This shell closes the palm side of a robot hand and carries its 0.9 mm soft skin. Datum: wrist axis at the wrist face, x to the little finger, y out of the palm, z to the fingertips.

- Skin's outside: half width 26.9 at z 16 and 32.7 from z 36 to 67; front y 16.3, falling to 13.2.
- Back shell: 1.3 mm wall, meets it at y -0.5.
- Frame: face at y 6, M2 x 5 screws at (x, z) 7,54; 20,47; 10,23.5. Drivers pass at -1.5,52; 25.6,40; 25.6,56. Its foot is 28.8 across, with ears of 3 mm radius at (x, y) ±4,11.4.
- Thumb: turns 78° about x -13, y 7, from z 21 to 47. Its wheel, 14.2 across and 3 high, is at z 18.
- Knuckle brackets: 14 wide, at x ±7.5 and ±22.5, on z 67, with their fronts at y 7.4. A toe 5.2 wide in the middle of each reaches y 10.3.
- Skin's 2 mm studs: -19,61.8; -9,60; 1,59; 0.5,48; 0.5,36; 0.5,23; -8.5,14.1; -18,14.1; 11,61; 21,61; 12,47; 10,35; 20,35; 22,23.5; 2,14.1; 13,14.1. Its long edge tucks in from z 18 to 64.5.

It takes grip loads and a 1 m drop. Yearly need: 2,000.

With 2,000 a year and two dozen holes, moulding is the clear choice: the outer half of the mould forms them all. PC-ABS takes the drop, and the skin stiffens nothing, so the shell has its own 1.2 mm wall.

Three sunk wells bring the M2 screws down to the frame, with 1.3 mm under their heads. Three 4.5 mm holes let a driver reach three of the back shell's screws.

The wheel reaches y 14.1, too close to the surface for a wall. It turns in a window about 3.6 mm high, 0.3 mm clear of each side of the teeth. A bridge over the window keeps the skin off the wheel and is hollowed where the thumb's root passes.

Rails lap 1.5 mm behind the back shell's rim with 0.1 mm of play, and hold the seam in line. The long rail has a 1.2 mm groove for the skin's edge, formed by a slide.

The underside of the lip above the skin runs straight out along y with 0.6° of draft, from z 65 at the seam to 65.1 in front. Parallel to the top edge, it would slope down 10° toward the palm and hook the outer half of the mould, by 0.17 mm in front and about 1 mm at the sides. At this height it stays 0.5 mm above the groove for the skin's edge, and the lip is still 1.5 mm high in front. The skin's designer is asked to end the skin along it: 1.6 mm lower at the seam and 1 mm higher in front than along a sloped lip.

The notches for the brackets' toes stop at z 66.8, 0.2 mm under the toes, which leaves a floor of 0.5 mm or more. Cut right through with square corners, the outer ones would leave less than 0.1 mm of the lip at x ±25.2. Their front corners are rounded by 1 mm, like the toes', which leaves a rim about 0.3 mm thick above that floor.

The part in build123d (millimetres):

```python
"""Palm shell."""

import functools
import math
from bisect import bisect
from itertools import accumulate
from build123d import *

CUT, KEEP = Mode.SUBTRACT, Mode.INTERSECT
DRAFT = math.tan(math.radians(0.6))
STUB_H = 8.5
FOOT_SCREW_D = 2
PALM_PAIR_X, BACK_PAIR_X = 4, 4.7  # x of the screws in the frame's foot, on the palm side and at the back
PALM = [(11, 22, -16.1, 16.4, 2.5), (16, 26.9, -16.2, 16.3, 2.7), (20.5, 30.8, -16.2, 16, 2.8), (26, 32.2, -16.2, 15.6, 2.9), (36, 32.7, -16, 15, 3), (52, 32.7, -15.6, 14, 3.2), (66.6, 32.7, -15.2, 13.2, 3.4)]
PALM_FOOT = (STUB_H + 0.1, 19.2, -15.2, 16.1, 2.3)
SEAM_Y, BACK_FULLNESS = -0.5, 2.3
PALM_TOP, TOP_FACET = 69, 0.5
TOP_FALL = {-1: 0.44, 1: 0.18}  # the top edge falls toward the palm: back shell, palm shell
BACK_WALL, PALM_WALL, SKIN_T, SKIN_LOW = 1.3, 1.2, 0.9, 12.5
LIP_LOW = 65  # underside of the lip above the skin, at the seam
BACK_BOSSES = [(-1.5, 52), (25.6, 40), (25.6, 56)]
SEAM_LAP, SEAM_PLAY, RAIL_INSET, RAILS = 1.5, 0.1, 2.8, {1: (17, 65.3), -1: (63.2, 65.3)}  # rails of the palm shell lap behind the back shell's rim, on the little finger's side and above the thumb
HEM_W, HEM_INSET, HEM_ENDS = 1.2, 1.9, (18, 64.5)  # the skin's edge is turned into a groove of the long rail
PALM_WELLS = [(7, 54), (20, 47), (10, 23.5)]
PALM_STUDS = [(-19, 61.8), (-9, 60), (1, 59), (0.5, 48), (0.5, 36), (0.5, 23), (-8.5, 14.1), (-18, 14.1),
              (11, 61), (21, 61), (12, 47), (10, 35), (20, 35), (22, 23.5), (2, 14.1), (13, 14.1)]
STUD_D = 2
BRIDGE, BRIDGE_RELIEF_R = (-21.2, 22.2), 6.8  # a bridge of the palm shell holds the skin off the swing wheel: its end and top, and its room for the carrier
WHEEL_WINDOW = (-20.1, -18.6, -9.4)
WINDOW_ROOM = 0.3
FINGER_PITCH = 15
FINGERS = {name: (k - 1.5) * FINGER_PITCH for k, name in enumerate(("index", "middle", "ring", "little"))}
KNUCKLE = (4, 75.5)
HUB_R = 3.3
BRACKET_W = 14
SWING_AXIS = (-13, 7)
CARRIER_LOW = 21
SWING_Z = 18
WHEEL_FACE = 3
SPINE_FRONT = 6
DECK_TOP = 67
FOOT_R = 14.4
FOOT_FLAT = 13.6
FOOT_EAR_R = 1.5 * FOOT_SCREW_D
FOOT_PLAY = 0.2
FOOT_SCREWS = [(way * x, y) for x, y in ((PALM_PAIR_X, FOOT_R - FOOT_EAR_R), (-BACK_PAIR_X, FOOT_EAR_R - FOOT_FLAT)) for way in (1, -1)]


def polar(r, angle, about=(0, 0)):
    return about[0] + r * math.cos(math.radians(angle)), about[1] + r * math.sin(math.radians(angle))


def flat(edges):
    face = Face(Wire(edges))
    return face if face.normal_at().Z > 0 else -face


def outline(*corners):
    """A sketch through corners (u, v); a third number rounds that corner."""
    runs = []
    for before, corner, after in zip((corners[-1], *corners), corners, (*corners[1:], corners[0])):
        p, r = Vector(*corner[:2]), corner[2] if len(corner) > 2 else 0
        a, b = (Vector(*before[:2]) - p).normalized(), (Vector(*after[:2]) - p).normalized()
        half = math.acos(max(-1, min(1, a.dot(b)))) / 2
        runs.append((p + a * r / math.tan(half), p + (a + b).normalized() * (r / math.sin(half) - r), p + b * r / math.tan(half)) if r else (p,))
    return strung(runs)


def belt(*wheels):
    """A sketch like a belt laid anticlockwise round wheels (u, v, r); a negative r bends it inward, none makes a corner."""
    wheels = [(Vector(*w[:2]), w[2] if len(w) > 2 else 0) for w in wheels]
    ways = [math.degrees(math.atan2((q - p).Y, (q - p).X) - math.asin((s - r) / (q - p).length)) - 90 for (p, r), (q, s) in zip(wheels, wheels[1:] + wheels[:1])]
    runs = []
    for (p, r), come, go in zip(wheels, ways[-1:] + ways, ways):
        sweep = (go - come) % 360 if r > 0 else -((come - go) % 360)
        runs.append(tuple(Vector(*polar(r, come + sweep * k / 2, (p.X, p.Y))) for k in range(3)) if r else (p,))
    return strung(runs)


def strung(runs):
    edges = []
    for run, after in zip(runs, runs[1:] + runs[:1]):
        if len(run) == 3:
            edges.append(Edge.make_three_point_arc(*run))
        if (after[0] - run[-1]).length > 1e-6:
            edges.append(Edge.make_line(run[-1], after[0]))
    return flat(edges)


def box(u0, v0, u1, v1, r=0):
    return outline((u0, v0, r), (u1, v0, r), (u1, v1, r), (u0, v1, r))


def side(x, sketch):
    """A sketch in (y, z) at x; it extrudes toward +x."""
    return Plane.YZ.offset(x) * sketch


def front(y, sketch):
    """A sketch in (x, z) at y; it extrudes toward -y."""
    return Plane.XZ.offset(-y) * sketch


def plan(z, sketch):
    """A sketch in (x, y) at z; it extrudes toward +z."""
    return Plane.XY.offset(z) * sketch


def spun(*corners):
    """A half section in (r, z), to revolve about z."""
    return Plane.XZ * outline(*corners)


def slab(sketch, x0, x1):
    return Solid.extrude(side(x0, sketch), (x1 - x0, 0, 0))


def arch(half, high, n, lean=0.026, count=14):
    """Points at even steps over half a superellipse, from +half to -half, with draft at its feet."""
    turns = [k * math.pi / 400 for k in range(401)]
    rise = [abs(math.sin(t)) ** (2 / n) if 0 < k < 400 else 0 for k, t in enumerate(turns)]
    fine = [Vector((half - lean * abs(high) * r) * math.copysign(abs(math.cos(t)) ** (2 / n), math.cos(t)), high * r) for t, r in zip(turns, rise)]
    run = [0, *accumulate((b - a).length for a, b in zip(fine, fine[1:]))]
    spots = [(bisect(run, s := run[-1] * k / count) - 1, s) for k in range(1, count)]
    points = [fine[0], *(fine[i] + (fine[i + 1] - fine[i]) * ((s - run[i]) / (run[i + 1] - run[i])) for i, s in spots), fine[-1]]
    return points, [Vector(-lean * abs(high), way * high).normalized() * (run[-1] / count) for way in (1, -1)]


def arch_edge(half, high, n, y, z, fall=0.0, lean=0.026):
    points, ways = arch(half, high, n, lean)
    return Edge.make_spline([Vector(p.X, y + p.Y, z - fall * p.Y) for p in points], [Vector(w.X, w.Y, -fall * w.Y) for w in ways], parameters=list(range(len(points))), scale=False)


def shut(edge):
    return Wire([edge, Edge.make_line(edge @ 1, edge @ 0)])


def row_at(rows, at):
    """The row at that place, on curves that pass through the given rows and never overshoot them."""
    rates = [[(v - u) / (b[0] - a[0]) for u, v in zip(a, b)] for a, b in zip(rows, rows[1:])]
    slopes = [rates[0], *([2 * p * q / (p + q) if p * q > 0 else 0 for p, q in zip(a, b)] for a, b in zip(rates, rates[1:])), rates[-1]]
    if not rows[0][0] < at < rows[-1][0]:
        end = 0 if at <= rows[0][0] else -1
        return [v + s * (at - rows[end][0]) for v, s in zip(rows[end], slopes[end])]
    k = bisect([r[0] for r in rows], at) - 1
    h = rows[k + 1][0] - rows[k][0]
    t = (at - rows[k][0]) / h
    return [(1 + 2 * t) * (1 - t) ** 2 * a + t * (1 - t) ** 2 * h * p + t * t * (3 - 2 * t) * b + t * t * (t - 1) * h * q for a, b, p, q in zip(rows[k], rows[k + 1], slopes[k], slopes[k + 1])]


def palm_edge(z, way, inset=0.0, row=None):
    """The palm's outline at height z, on the palm side (1) or the back (-1). From the middle up it tips over to follow the top edge."""
    _, half, back, face, n = row or row_at(PALM, z)
    flare = 0 if row else row_at(PALM, z + 1.5)[1] / 3 - row_at(PALM, z - 1.5)[1] / 3
    tip = min(1, max(0, (z - 30) / (PALM[-1][0] - 30)))
    fall = TOP_FALL[way] * tip * tip * (3 - 2 * tip) if z >= PALM[0][0] else -way * 1.4 * DRAFT
    return arch_edge(half - inset * math.hypot(1, flare), (face if way > 0 else back) - SEAM_Y - way * inset, n if way > 0 else BACK_FULLNESS, SEAM_Y, z, fall)


def heights(low, high, count=24):
    return [low + (high - low) * k / count for k in range(count + 1)]


@functools.cache
def palm_half(way, inset, low, high):
    return Solid.make_loft([shut(palm_edge(z, way, inset)) for z in heights(low, high)])


@functools.cache
def palm_whole(inset, low, high):
    """Front and back in one body, each cut off along its own shell's top edge."""
    return palm_half(1, inset, low, high).fuse(palm_half(-1, inset, low, high))


def top_facet(way):
    return Solid.make_loft([shut(palm_edge(PALM[-1][0], way)), shut(palm_edge(PALM_TOP, way, TOP_FACET, PALM[-1]))], ruled=True)


def foot_facet(way, top):
    return Solid.make_loft([shut(palm_edge(PALM_FOOT[0], way, 0, PALM_FOOT)), shut(palm_edge(top, way))], ruled=True)


def lip():
    """The rim above the skin. Its underside runs out along y with draft, so that the outer half of the mould comes free."""
    below = slab(outline((SEAM_Y - 2, 0), (SEAM_Y + 18, 0), (SEAM_Y + 18, LIP_LOW + 18 * DRAFT), (SEAM_Y - 2, LIP_LOW - 2 * DRAFT)), -40, 40)
    return palm_half(1, 0, SKIN_LOW, PALM[-1][0]).fuse(top_facet(1)).cut(below)


@functools.cache
def shell_outside(way):
    if way < 0:
        return palm_half(-1, 0, PALM[0][0], PALM[-1][0]).fuse(foot_facet(-1, PALM[0][0]), top_facet(-1))
    return palm_half(1, SKIN_T + 0.02, SKIN_LOW - 1, PALM[-1][0] + 1).fuse(foot_facet(1, SKIN_LOW), lip())


@functools.cache
def shell_room(way):
    """The hollow of a shell; it reaches past the seam."""
    inset, low, high = (BACK_WALL, PALM_FOOT[0] + 1.2, PALM_TOP + 1) if way < 0 else (SKIN_T + PALM_WALL, PALM_FOOT[0] + 1.4, PALM_TOP - 1.3)
    wires = []
    for z in heights(low, high):
        edge = palm_edge(z, way, inset)
        a, b = edge @ 0, edge @ 1
        past = (edge % 0) * (-1 / abs((edge % 0).Y))
        c, d = b + Vector(-past.X, past.Y, past.Z), a + past
        wires.append(Wire([edge, Edge.make_line(b, c), Edge.make_line(c, d), Edge.make_line(d, a)]))
    return Solid.make_loft(wires)


def foot_outline(play=0.0):
    """The frame's foot is round at the sides, and has an ear round each of its screws."""
    rim, ears = (0, 0, FOOT_R + play), [(*at, FOOT_EAR_R + play) for at in FOOT_SCREWS]
    return belt(rim, *ears[:2], rim, *ears[2:])


def foot_hole():
    return plan(STUB_H - 1, foot_outline(FOOT_PLAY))


def cone(at, y0, y1, d0, d1):
    """A boss or hole along y at (x, z), d0 across at y0 and d1 at y1."""
    return Solid.make_cone(d0 / 2, d1 / 2, abs(y1 - y0), Plane((at[0], y0, at[1]), z_dir=(0, y1 - y0, 0)))


@functools.cache
def palm_shell_wells():
    """Sunk seats for the three screws, under the skin."""
    with BuildPart() as wells:
        add([cone(at, SPINE_FRONT, 17, 6.4, 6.8) for at in PALM_WELLS])
        add(palm_half(1, SKIN_T + PALM_WALL / 2, SKIN_LOW, PALM[-1][0]), mode=KEEP)
    return wells.part


def palm_shell_openings():
    """What the outer half of the mould forms: the thumb's opening, the swing wheel's window, the screw wells, holes for the skin's studs, and holes through which the back shell's screws come out."""
    (end, top), (foot, head, far), half = BRIDGE, WHEEL_WINDOW, WHEEL_FACE / 2 + WINDOW_ROOM
    thumb = lambda g: outline((-40, 16.9 - g), (end + g, 16.9 - g, 3), (end + g, top - g, 1), (-4 + g, top - g, 3), (-4 + g, 53.4 + g, 14), (-40, 65.4 + g))
    window = lambda g: outline(*((x, SWING_Z + way * (half + g), 0.4) for x, way in ((foot - g, -1), (far + g, -1), (far + g, 1), (head - g, 1))))
    return [Solid.make_loft([front(-2, thumb(0)).outer_wire(), front(20, thumb(1.2)).outer_wire()], ruled=True),
            Solid.make_loft([front(9, window(0)).outer_wire(), front(17, window(8 * DRAFT)).outer_wire()], ruled=True),
            *(cone(at, SPINE_FRONT + 1.3, 18, 4.2, 4.5) for at in PALM_WELLS), *(cone(at, SPINE_FRONT, SPINE_FRONT + 1.3, 2.3, 2.4) for at in PALM_WELLS),
            *(cone(at, SPINE_FRONT, 18, 4.5, 4.8) for at in BACK_BOSSES), *(cone(at, 3, 18, STUD_D + 0.02, STUD_D + 0.3) for at in PALM_STUDS)]


def carrier_room():
    """The bridge is hollowed where the corners of the thumb carrier pass."""
    r, low = BRIDGE_RELIEF_R, CARRIER_LOW - 0.1
    return Pos(*SWING_AXIS) * Solid.revolve(spun((0, low - 1), (r - 1, low - 1), (r, low), (r, low + 1), (r - 1, low + 2), (0, low + 2)), 360, Axis.Z)


def knuckle_opening():
    """Room for the brackets; the notches for their toes stop just under the toes."""
    edge, y = FINGERS["little"] + BRACKET_W / 2 + 0.15, KNUCKLE[0] + HUB_R + 0.25
    toes = [outline((x - 2.75, y - 1), (x + 2.75, y - 1), (x + 2.7, y + 3, 1), (x - 2.7, y + 3, 1)) for x in FINGERS.values()]
    opening = Solid.extrude(plan(DECK_TOP - 1.5, outline((-edge - 0.15, -2), (edge + 0.15, -2), (edge, y), (-edge, y))), (0, 0, 6))
    return opening.fuse(*(Solid.extrude(plan(DECK_TOP - 0.2, toe), (0, 0, 4)) for toe in toes))


def within_seam(inset, draft=0.0):
    """What lies that far inside the seam, straight through from the back to the palm."""
    def section(y, inset):
        right = [Vector((p := palm_edge(z, 1, inset) @ 0).X, y, p.Z) for z in heights(PALM[1][0], PALM[-1][0])]
        left = [Vector(-p.X, y, p.Z) for p in reversed(right)]
        return Wire([Edge.make_spline(right), Edge.make_line(right[-1], left[0]), Edge.make_spline(left), Edge.make_line(left[-1], right[0])])
    return Solid.make_loft([section(SEAM_Y - 2, inset), section(SEAM_Y + 12, inset + 14 * draft)], ruled=True)


def rails():
    zones = [slab(box(SEAM_Y - SEAM_LAP, low, SEAM_Y + 10, high), way * 15, way * 40) for way, (low, high) in RAILS.items()]
    return [(zone & palm_whole(BACK_WALL + SEAM_PLAY, PALM[1][0], PALM[-1][0])).cut(within_seam(RAIL_INSET, DRAFT)) for zone in zones]


def hem(play=0.0):
    """The groove for the skin's edge, or with play the hem in it."""
    return slab(box(SEAM_Y + play, HEM_ENDS[0] + play, SEAM_Y + HEM_W - play, HEM_ENDS[1] - play), 15, 60).cut(within_seam(HEM_INSET - play))


with BuildPart() as shell:
    add(shell_outside(1))
    add(shell_room(1), mode=CUT)
    add(rails())
    add(hem(), mode=CUT)
    add(palm_shell_wells())
    add(palm_shell_openings(), mode=CUT)
    add([knuckle_opening(), carrier_room()], mode=CUT)
    extrude(foot_hole(), 4.2, mode=CUT)

result = shell.part
```
